This part is the floor and inner wall of a mower's battery box; a separate wall closes the other three sides. Datum: middle of the outer lower edge; x right as seen from outside, y inward, z up.

- Outer wall: inside faces at x = ±366.5 and y = 1.5, with small bends at its corners.
- Frame: M8 bolts through an angle at (±320, 32), which supports the floor to y = 46, and through a cross tube behind y = 270 at x = ±250, z = 54.
- Batteries: 16 kg on an area of 350 × 166 mm, held by M8 bolts at (±200, 135). Allow 3 g.
- Three fuses at x = −275, y = 100, 150 and 200: M5 screws 56 apart.
- M20 glands at z = 150, x = −300, −254, −208, −162 and 274.
- Air inlet under a hood 233 wide inside, centred on x = 130, z = 133.
- Lid gasket at z = 242, 10 wide, 4 inside the outline; M6 lid screw through the inner wall at x = 0, z = 226.
- Two 8 mm drain valves.
- 200 a year.

Floor and inner wall are one sheet with a single fold between them, so the batteries' weight passes into the cross tube without a weld in its way. It is 1.52 mm DC01, laser cut and folded, and is powder coated once the outer wall and the hood are welded to it.

At 3 g the batteries press with 470 N on a span of 224 mm. Spread over 166 mm of it, they bend the sheet to 470 × (224 / 4 − 166 / 8) / 135 mm³ = 123 MPa.

The inner wall ends in a 16 mm rim at z = 242 that carries the gasket. The floor's two outer corners are cut off to clear the bends of the outer wall.

Sixteen slots of 50 × 5 mm let air in. They span 215 mm and so lie within the hood. Drain holes sit at (±340, 250), beside the batteries. M8 holes are 9 mm, gland holes 20.5 mm and fuse holes 5.5 mm. The lid screw's 8.7 mm hole takes a pressed-in nut, because the thin sheet can't hold a thread.

The part in CadQuery (millimetres):

```python
"""Front box floor."""

import math

import cadquery as cq

SIDES = (-1, 1)  # left, right
SHEET = 1.52
CLEAR = {3: 3.4, 4: 4.5, 5: 5.5, 6: 6.6, 8: 9, 10: 11, 12: 13.5, 16: 17.5}
CLINCH = {4: (5.4, 7.9, 2), 6: (8.7, 11, 4)}  # self-clinching nuts: hole, body, height
CROSS_Z = 310
BOX_X, BOX_DEPTH, BOX_Z, BOX_HEIGHT, BOX_RIM = 368, 270, 256, 242, 16
LID_SCREW = (0, 226)
FLOOR_BOLTS, WALL_BOLT_X = [(s * 320, 32) for s in SIDES], 250
GLAND_HOLE = 20.5
FRONT_GLANDS = {"plus": (-300, 150), "minus": (-254, 150), "starter": (-208, 150), "earth": (-162, 150), "aerial": (274, 150)}
LOW_VENT = (130, 133)
DRAINS, DRAIN_HOLE = [(s * 340, 250) for s in SIDES], 8
FUSE = (-275, 150)
CHARGE_FUSE = (-275, 200)
UNIT_HOLES = 56
BRANCH_FUSES = ((-105, 130), (-275, 100))  # in the rear and the front box
BATTERY_Y = 135
BATTERY_BOLT = 200


def pair(centre, spacing):
    return [(centre[0] + s * spacing / 2, centre[1]) for s in SIDES]


def box_floor(in_floor, in_wall, glands):
    """The floor, with two drain holes, and the inner wall, with a rim for the gasket."""
    half, top = BOX_X - SHEET, BOX_HEIGHT - 2 * SHEET
    rim_half = BOX_X - BOX_RIM - 0.3
    floor = (
        cq.Workplane("YZ")
        .moveTo(SHEET, 0)
        .lineTo(BOX_DEPTH - 2 * SHEET, 0)
        .tangentArcPoint((2 * SHEET, 2 * SHEET))
        .lineTo(BOX_DEPTH, top)
        .tangentArcPoint((-2 * SHEET, 2 * SHEET))
        .lineTo(BOX_DEPTH - BOX_RIM, BOX_HEIGHT)
        .lineTo(BOX_DEPTH - BOX_RIM, BOX_HEIGHT - SHEET)
        .lineTo(BOX_DEPTH - 2 * SHEET, BOX_HEIGHT - SHEET)
        .tangentArcPoint((SHEET, -SHEET))
        .lineTo(BOX_DEPTH - SHEET, 2 * SHEET)
        .tangentArcPoint((-SHEET, -SHEET))
        .lineTo(SHEET, SHEET)
        .close()
        .extrude(half, both=True)
    )

    # the rim stops short of the wall's ends
    floor = (
        floor.copyWorkplane(cq.Workplane("XY", origin=(0, 0, top)))
        .pushPoints(pair((0, BOX_DEPTH), 2 * rim_half + BOX_RIM))
        .rect(BOX_RIM, 3 * BOX_RIM)
        .cutBlind(BOX_RIM)
    )

    floor = (
        floor.copyWorkplane(cq.Workplane("XY"))
        .pushPoints(pair((0, SHEET), 2 * half))
        .polygon(4, 4 * math.sqrt(2))
        .cutBlind(SHEET)
    )
    for places, diameter in [(FLOOR_BOLTS, CLEAR[8]), (DRAINS, DRAIN_HOLE), *in_floor]:
        floor = floor.pushPoints(places).circle(diameter / 2).cutBlind(SHEET)

    floor = floor.copyWorkplane(cq.Workplane("XZ", origin=(0, BOX_DEPTH, 0)))
    for places, diameter in [(pair((0, CROSS_Z - BOX_Z), 2 * WALL_BOLT_X), CLEAR[8]), (glands, GLAND_HOLE), ([LID_SCREW], CLINCH[6][0]), *in_wall]:
        floor = floor.pushPoints(places).circle(diameter / 2).cutBlind(SHEET)
    return floor


FUSE_SCREWS = [p for u in (FUSE, CHARGE_FUSE, BRANCH_FUSES[1]) for p in pair(u, UNIT_HOLES)]

floor = box_floor([(pair((0, BATTERY_Y), 2 * BATTERY_BOLT), CLEAR[8]), (FUSE_SCREWS, CLEAR[5])], [], list(FRONT_GLANDS.values()))

# air for the batteries enters here
result = (
    floor.copyWorkplane(cq.Workplane("XZ", origin=(0, BOX_DEPTH, 0)))
    .center(*LOW_VENT)
    .rarray(14, 1, 16, 1)
    .slot2D(50, 5, 90)
    .cutBlind(SHEET)
)
```
